The main circuit board of an air-dropped sensor pod needs a guard against the foam packed round it, which can press with about 1.5 MPa in a landing. From the centre of its 79 mm face, 2.2 mm screws stand at (±21, ±14) mm. A memory card's end stays free beyond radius 36 mm at 105°. It carries a radio at (2, −15.5), 2.2 mm high, and a video transmitter at (21, 0), 2.6 mm high; their aerials plug in at (10, −19) and (18, −5.5). Leads plug in at (6.5, 20.5), at (−12.5, −15.5), and at radius 32 mm, 5.5 mm clockwise of 60°, 180° and 300°. A 9 mm wide camera may be driven in along a line 8° anticlockwise of each of these three angles, so there nothing may rise above 3.9 mm beyond radius 28 mm. A 12 mm foam plug on the axis, over bare board, catches a struck eye bolt. More leads need room above the middle, so within radius 29 mm the foam begins only 15.4 mm above the board. The drum that carries the board has three tabs, 5 mm wide, at 0°, 135° and 270°; they stand 1.4 mm above the board's face at its edge, and locate the cover. Yearly need: 200.

Foam should bear on a smooth, stiff surface and never on a component. The cover is a 1.5 mm shell standing on the board's rim, with a conical shoulder that rises from 2.4 mm at the edge to 9.4 mm at radius 29 mm.

Inside that ring it dips to a dish 5.4 mm high, which gives the leads their room. It still clears the radio by 1.7 mm and the video transmitter by 1.3 mm. Behind the cameras it sinks to 3.7 mm.

A flat dish would sag onto the radio, so the foam plug's well stands on the bare board and props the middle. Its 11.4 mm bore grips the 12 mm plug. Four bosses sink the screws' heads, a notch in the rim frees the card, and three smaller ones take the tabs.

Each lead's socket has a window 0.8 mm larger all round, and each aerial one of 7 mm. With so many levels and only 200 a year, it is printed in PA12 powder.

The part in build123d (millimetres):

```python
"""Board cover. The foam plug's well stands on bare board, and props the dish.
z = 0 lies 14.6 mm below the board's face, which is at BOARD_TOP. rear=True gives this cover; the functions also serve another board's cover, with a receiver under it"""

import math
from build123d import *

EDGE = 0.3
PORT_ANGLES = (60, 180, 300)
CORE_R, SHOULDER_Z, CROWN_R, CROWN_Z = 39.5, 17, 29, 24  # the board's radius, and the foot and top of the conical shoulder, on which the foam bears
CORE_WALL, COVER_WALL, PRINT_PLAY = 1.4, 1.5, 0.2
TAB_ANGLES, TAB_W = (0, 135, 270), 5  # locate boards and covers on the drum
BOARD_Z, BOARD_T, BOARD_HOLE = 13, 1.6, 2.5
FRONT_SCREWS, REAR_SCREWS = (58, 34), (42, 28)
BOSS_D = 7.2
SINK_D = 5
BOSS_FLOOR = 2
DIMPLE_R, DIMPLE_W, DIMPLE_Z = 22, 21, 18.3  # behind each camera the cover sinks, and leaves it 12 to give way
FINGER_W = 14  # only on the other board's cover
DISH_R, DISH_Z = (24.5, 27.5), 20  # radii of the dish's floor and brim, and the floor's height; it leaves the leads their room
SHIELD_ROOM = 0.8  # the cameras' dimples end so far from the shields of radio and receiver
CUP_WALL = 1.1
STOP_D = 12
STOP_GRIP = 0.6
SOCKETS = {"Camera": (7, 4.25, 4.05), "Link": (15.75, 4.25, 4.05), "Button": (8.25, 4.25, 4.05), "Climate": (8.25, 4.25, 4.05), "Charge lead": (5.75, 4.25, 4.05), "Battery": (7.9, 4.5, 6)}  # JST GH 3, 10, 4, 4 and 2, and PH 3
PLUG_ROOM = 0.8
CARD_ANGLE = 105
CARD_NOTCH = (36, 13)
RADIO_SIZE, VIDEO_SIZE, RECEIVER_SIZE = (19.3, 13.5, 0.8, (13, 11, 2.2), (8, -3.5)), (13, 15, 0.8, (10, 7, 2.6), (-3, -5.5)), (9.6, 14, 0.8, (8.6, 13, 2))
AERIAL_WINDOW = 7
CAMERA_SOCKET = (32, 5.5)  # out from the middle, and aside from the camera's way
BUTTON_SOCKET = (6.5, 20.5, 0)
CHARGE_LEAD_SOCKET = (-12.5, -15.5, 90)
RADIO, VIDEO, RECEIVER = (2, -15.5, 0), (21, 0, 0), (0, -30.2, 0)
UP = (Align.CENTER, Align.CENTER, Align.MIN)
DOWN = (Align.CENTER, Align.CENTER, Align.MAX)
OUTWARD = (Align.MIN, Align.CENTER, Align.MIN)
Z = Vector(0, 0, 1)
BOARD_TOP = BOARD_Z + BOARD_T


def polar(r, angle, z=0):
    return Vector(r * math.cos(math.radians(angle)), r * math.sin(math.radians(angle)), z)


def deck_screws(rear):
    wide, long = REAR_SCREWS if rear else FRONT_SCREWS
    return [Vector(x * wide / 2, y * long / 2) for x in (1, -1) for y in (1, -1)]


def on_board(x, y, turn=0):
    return Pos(x, y, BOARD_TOP) * Rot(0, 0, turn)


def camera_sockets(rear):
    far, aside = CAMERA_SOCKET
    return [(*tuple(polar(far, a) + polar(-aside if rear else aside, a + 90))[:2], a) for a in PORT_ANGLES]


def aerial_place(spot, size):
    return on_board(*spot) * Pos(*size[4], size[2])


def board_outline(rear):
    """A disc with notches for the drum's tabs, and one at the card's end"""
    with BuildSketch() as s:
        Circle(CORE_R)
        with Locations(*(Rot(0, 0, a) * Pos(CORE_R - CORE_WALL - 2 * PRINT_PLAY, 0) for a in TAB_ANGLES)):
            Rectangle(CORE_R, TAB_W + 3 * PRINT_PLAY, align=(Align.MIN, Align.CENTER), mode=Mode.SUBTRACT)
        if rear:
            with Locations(Rot(0, 0, CARD_ANGLE) * Pos(CARD_NOTCH[0], 0)):
                Rectangle(CORE_R, CARD_NOTCH[1], align=(Align.MIN, Align.CENTER), mode=Mode.SUBTRACT)
        fillet(s.vertices(), 0.5)
    return s.sketch


def cover_body(rear, wall=0):
    """A rim and a conical shoulder, sunk behind the cameras, but not over radio and receiver; the rear one is dished. With a wall, the hollow in it."""
    (x, y, turn), shield = (RADIO, RADIO_SIZE[3]) if rear else (RECEIVER, RECEIVER_SIZE[3])
    slope = math.atan2(CROWN_Z - SHOULDER_Z, CORE_R - CROWN_R)
    drop, inward = wall * math.tan(math.pi / 4 - slope / 2), wall * math.tan(slope / 2)
    top = [(DISH_R[1] + inward, CROWN_Z - wall), (DISH_R[0] + inward, DISH_Z - wall), (0, DISH_Z - wall)] if rear else [(0, CROWN_Z - wall)]
    with BuildPart() as p:
        with BuildSketch(Plane.XZ):
            Polygon((0, BOARD_TOP), (CORE_R - wall, BOARD_TOP), (CORE_R - wall, SHOULDER_Z - drop), (CROWN_R - inward, CROWN_Z - wall), *top, align=None)
        revolve(axis=Axis.Z)
        with BuildSketch(Plane.XY.offset(DIMPLE_Z - wall)):
            with Locations(*(Rot(0, 0, a) * Pos(DIMPLE_R - wall, 0) for a in PORT_ANGLES)):
                Rectangle(CORE_R, DIMPLE_W + 2 * wall, align=(Align.MIN, Align.CENTER))
            with Locations((x, y)):
                Rectangle(*(size + 2 * (SHIELD_ROOM + COVER_WALL - wall) for size in shield[:2]), rotation=turn, mode=Mode.SUBTRACT)
        extrude(amount=CROWN_Z, mode=Mode.SUBTRACT)
        if not rear:
            with Locations((DIMPLE_R - wall, 0, DIMPLE_Z - wall)):
                Box(CORE_R, FINGER_W + 2 * wall, CROWN_Z, align=OUTWARD, mode=Mode.SUBTRACT)
    return p.part


def cover(rear, windows):
    """Stands on its board's rim and on four sunk bosses, and has a window for each plug"""
    outside, hollow, outline = cover_body(rear), cover_body(rear, COVER_WALL), board_outline(rear)
    with BuildPart() as p:
        with Locations(*(screw + Z * BOARD_TOP for screw in deck_screws(rear))):
            Cylinder(BOSS_D / 2, CROWN_Z, align=UP)
        add(outside, mode=Mode.INTERSECT)
        add(outside - hollow)
        extrude(outline, amount=CROWN_Z + 1, mode=Mode.INTERSECT)
        with Locations(*(screw + Z * CROWN_Z for screw in deck_screws(rear))):
            CounterBoreHole(BOARD_HOLE / 2, SINK_D / 2, CROWN_Z - BOARD_TOP - BOSS_FLOOR)
        for kind, spot in (*(("Camera", spot) for spot in camera_sockets(rear)), *windows):
            with BuildSketch(Plane(on_board(*spot))):
                RectangleRounded(*(size + 2 * PLUG_ROOM for size in SOCKETS[kind][:2]), 1)
            extrude(amount=CROWN_Z, mode=Mode.SUBTRACT)
    return p.part


lid = cover(True, (("Button", BUTTON_SOCKET), ("Charge lead", CHARGE_LEAD_SOCKET)))
with BuildPart() as p:
    add(lid)
    with Locations((0, 0, CROWN_Z)):
        Cylinder((STOP_D - STOP_GRIP) / 2 + CUP_WALL, CROWN_Z - BOARD_TOP, align=DOWN)
        Hole((STOP_D - STOP_GRIP) / 2, CROWN_Z - BOARD_TOP - COVER_WALL)
        Cone((STOP_D - STOP_GRIP) / 2, STOP_D / 2, EDGE, align=DOWN, mode=Mode.SUBTRACT)
    with Locations(aerial_place(RADIO, RADIO_SIZE), aerial_place(VIDEO, VIDEO_SIZE)):
        Cylinder(AERIAL_WINDOW / 2, CROWN_Z, align=UP, mode=Mode.SUBTRACT)

result = p.part
```
